The tilt motor of a surveying instrument sits inside one upright of its cast frame. This part holds the motor's fixed half on the frame, square to the tilt axis.

Interfaces, all centred on that axis:
- Frame: four posts with M3 threads, on a 37 mm radius at 45 degrees to the vertical, with their faces in one plane.
- Motor: a flat hub from 13.2 to 18.5 mm radius, with four M2.5 screws on a 16 mm radius at 45 degrees, and two 2 mm dowels on the same radius, above and below the axis.
- A turning spacer, 19.8 mm across, passes through the middle.

The motor presses toward the posts with 160 N and reacts up to 0.85 N m. Room: 35 mm from the axis, up, down, fore and aft. 3,000 a year.

Everything this part meets is flat and parallel, so it can be a flat plate, cut by laser from 2.5 mm stainless sheet. No casting tool is needed, and nothing has to be painted.

The body is a 62 mm disc with four ears reaching out to the posts. Each post takes 40 N. At the root of an ear, 6 mm inside the screw, that is 240 N mm on a section of 8.6 × 2.5 mm, or 27 MPa. Radii of 3 mm blend the ears into the disc.

The 24 mm hole leaves 2 mm round the turning spacer. The four inner holes are tapped M2.5, so the motor is screwed on from its own side before the plate goes in. The two dowel holes are reamed to 1.98 mm for a press fit. The dowels then take the torque, 27 N each, and the screws only clamp.

CAD program (CadQuery, mm):

```python
"""Tilt carrier."""

import math
import cadquery as cq


def sin(degrees):
    return math.sin(math.radians(degrees))


def cos(degrees):
    return math.cos(math.radians(degrees))


def around(radius, count, start=0):
    """Places evenly spaced on a circle."""
    return [(radius * cos(start + k * 360 / count), radius * sin(start + k * 360 / count)) for k in range(count)]


CLEAR = {2: 2.4, 2.2: 2.5, 2.5: 2.9, 2.9: 3.3, 3: 3.4}
STATOR_SCREWS, STATOR_DOWELS, DOWEL_SEAT = around(16, 4, 45), around(16, 2, 90), 1.98  # the 2 mm dowels are pressed in
CARRIER_POSTS = around(37, 4, 45)
TILT_CARRIER, TILT_CARRIER_R, TILT_CARRIER_HOLE, EAR_R = 2.5, 31, 24, 4

thickness = TILT_CARRIER
ear_width = 2 * EAR_R + 0.6
ear_span = 2 * math.hypot(*CARRIER_POSTS[0]) + ear_width


def in_ear_corner(edge):
    """Whether an upright edge lies where an ear meets the disc."""
    c = edge.Center()
    return abs(math.hypot(c.x, c.y) - TILT_CARRIER_R) < 0.01 and abs(c.y) > 1


piece = cq.Workplane("XY").circle(TILT_CARRIER_R).extrude(thickness)
for angle in (45, 135):
    piece = piece.union(cq.Workplane("XY").slot2D(ear_span, ear_width, angle).extrude(thickness))
piece = piece.edges("|Z").filter(in_ear_corner).fillet(3)

result = (
    piece.faces(">Z")
    .workplane(origin=(0, 0, 0))
    .circle(TILT_CARRIER_HOLE / 2)
    .pushPoints(CARRIER_POSTS)
    .circle(CLEAR[3] / 2)
    .pushPoints(STATOR_SCREWS)
    .circle(2.5 / 2)
    .pushPoints(STATOR_DOWELS)
    .circle(DOWEL_SEAT / 2)
    .cutThruAll()
)
```
